- Foot of the pedestal that holds the pan servo of a desktop solar tracker. It lies flat on the base and carries four posts.
- Positions are from the pan axis, x toward the rear.
- To the base: M3 screws at (-14.3, ±20.5) and (18.8, ±18.3).
- Posts: M3 hexagons, 4.7 mm across flats, at (-6.2, ±15.3) and (15.7, ±4.1), screwed from below. The base is recessed 3.5 mm under them for the screws' 3 mm heads.
- The servo's body passes through, from x -16.7 to 6.1 and y ±6.1. Its lead leaves the rear end just above this part.
- A circuit board begins at x 27.7.
- Loads: 1.8 N of weight from above and 0.18 N m about the pan axis when the servo stalls.
- Dry use, indoors and out.
- Yearly need: 1,000.

Stall torque reaches this plate through four posts about 16 mm from the axis: 0.18 / 0.016 / 4, or under 3 N each. Flat 2 mm aluminium is ample, and a laser cuts the outline, window and holes in one operation with no tool to pay for.

The window is 28.5 x 17.4 mm. It leaves 2.6 mm at each side of the servo, 1.2 mm in front and 4.4 mm behind, where the lead comes out. At least 3.4 mm of metal remains between the window and the post holes.

All eight holes are 3.4 mm, so that M3 screws drop in despite small errors in the threads below and in the posts.

The outline is 47 x 49 mm. It surrounds the window and the four base screws, and ends 4.7 mm short of the circuit board. Its front and rear edges step in by 2.5 mm at the middle.

The model, in build123d:

```python
"""Lower plate."""

from build123d import *

SIDES = (1, -1)
T = 2  # sheet thickness
M2, M3 = 2, 3
CLEAR = {M2: 2.4, M3: 3.4}
POSTS = [(x, s * y) for x, y in ((-6.2, 15.3), (15.7, 4.1)) for s in SIDES]
FOOT_SCREWS = [(x, s * y) for x, y in ((-14.3, 20.5), (18.8, 18.3)) for s in SIDES]
FOOT_OUTLINE = [(-21.5, 8.3, 1), (-24, 10, 1), (-24, 19, 0.8), (-20, 20.3, 3), (-18.5, 24.5, 0.8), (7.5, 24.5, 1), (9.5, 22, 1), (23, 22, 2), (23, 11, 1), (20.5, 9, 1)]
FOOT_WINDOW_X, FOOT_WINDOW_L, FOOT_WINDOW_W = -3.7, 28.5, 17.4


def outline(corners):
    """A face through corners (x, y, radius)."""
    with BuildSketch() as face:
        Polygon(*[c[:2] for c in corners], align=None)
        for x, y, radius in corners:
            if radius:
                fillet(face.vertices().sort_by_distance((x, y, 0))[0], radius)
    return face.sketch


def about_x(half):
    return half + [(x, -y, r) for x, y, r in reversed(half)]


with BuildPart() as plate:
    with BuildSketch():
        add(outline(about_x(FOOT_OUTLINE)))
        with Locations((FOOT_WINDOW_X, 0)):
            RectangleRounded(FOOT_WINDOW_L, FOOT_WINDOW_W, 1.5, mode=Mode.SUBTRACT)
        with Locations(*POSTS, *FOOT_SCREWS):
            Circle(CLEAR[M3] / 2, mode=Mode.SUBTRACT)
    extrude(amount=T)

result = plate.part
```
